Sixty times a year we need a light cover for the upper right flank of a tilting patient bed, closing off a flat 1.5 mm steel panel that therapists brush past and wipe down. From the panel's lower rear corner, its outline runs 434 mm forward, then up and back in a sweep that rounds off the corner (214, 209) with a 420 mm radius, and ends 229 mm above the start; three plastic posts, 25 mm across and 45.5 mm long, stand on the panel at (69, 39), (69, 179) and (294, 49), take screws from behind, and are to carry the cover by the inside of its face. A deeper cover begins 2 mm below the lower edge, and nothing loads the part beyond a hand leaning on it.

At 60 a year a shell of this size doesn't pay for an injection tool, so it is vacuum-formed from 3.5 mm ABS sheet, which draws down to about 2.5 mm. ABS also bonds to the posts, so no screw shows outside.

Forming sets the shape. The walls have 3° of draft to leave the tool, and the face runs into them with a 9 mm radius, so the sheet doesn't thin at a sharp edge. The plan follows the panel's outline, with 14 and 16 mm radii at its tighter corners.

The posts' 45.5 mm and the wall put the cover's face 48 mm from the panel. Its trimmed rim stops 0.5 mm short of the panel: the cover stands on its three posts, and an uneven trim can't make it rock.

CAD program (CadQuery, mm):

```python
"""Right wing, drawn from outside: x forward, y up, z outward from the panel's face. The lower rear corner that the brief measures from lies at (56, 1431)."""

import math
import cadquery as cq

SHELL_WALL = 2.5
RIM_GAP = 0.5  # a formed cover stands on its posts, not on its trimmed rim
WING, WING_DEPTH = [(56, 1431, 14), (490, 1431, 14), (270, 1640, 420), (56, 1660, 16)], 48


def sin(a):
    return math.sin(math.radians(a))


def cos(a):
    return math.cos(math.radians(a))


def outline(corners):
    """A sketch through corners (x, y, radius)."""
    points = [c[:2] for c in corners]
    sketch = cq.Sketch().polygon(points + points[:1])
    for x, y, r in corners:
        sketch = sketch.vertices(cq.selectors.NearestToPointSelector((x, y, 0))).fillet(r).reset()
    return sketch


def inset(corners, by):
    out = []
    for before, here, after in zip(corners[-1:] + corners, corners, corners[1:] + corners[:1]):
        a = (cq.Vector(*here[:2]) - cq.Vector(*before[:2])).normalized()
        b = (cq.Vector(*after[:2]) - cq.Vector(*here[:2])).normalized()
        move = cq.Vector(-a.y - b.y, a.x + b.x) * (by / (1 + a.dot(b)))
        out.append((here[0] + move.x, here[1] + move.y, here[2] - by))
    return out


def tub(corners, z0, z1, draft, edge, wall=0, below=0):
    """The body of a formed cover; with wall, the room in it, carried on below its rim."""
    profile = outline(inset(corners, wall / cos(draft) - below * sin(draft) / cos(draft)))
    return (
        cq.Workplane("XY", origin=(0, 0, z0 - below))
        .placeSketch(profile)
        .extrude(z1 - wall - z0 + below, taper=draft)
        .faces(">Z")
        .edges()
        .fillet(edge - wall)
    )


def wing_body(wall=0, below=0):
    return tub(WING, RIM_GAP, WING_DEPTH, 3, 9, wall, below)


result = wing_body().cut(wing_body(SHELL_WALL, 10))
```
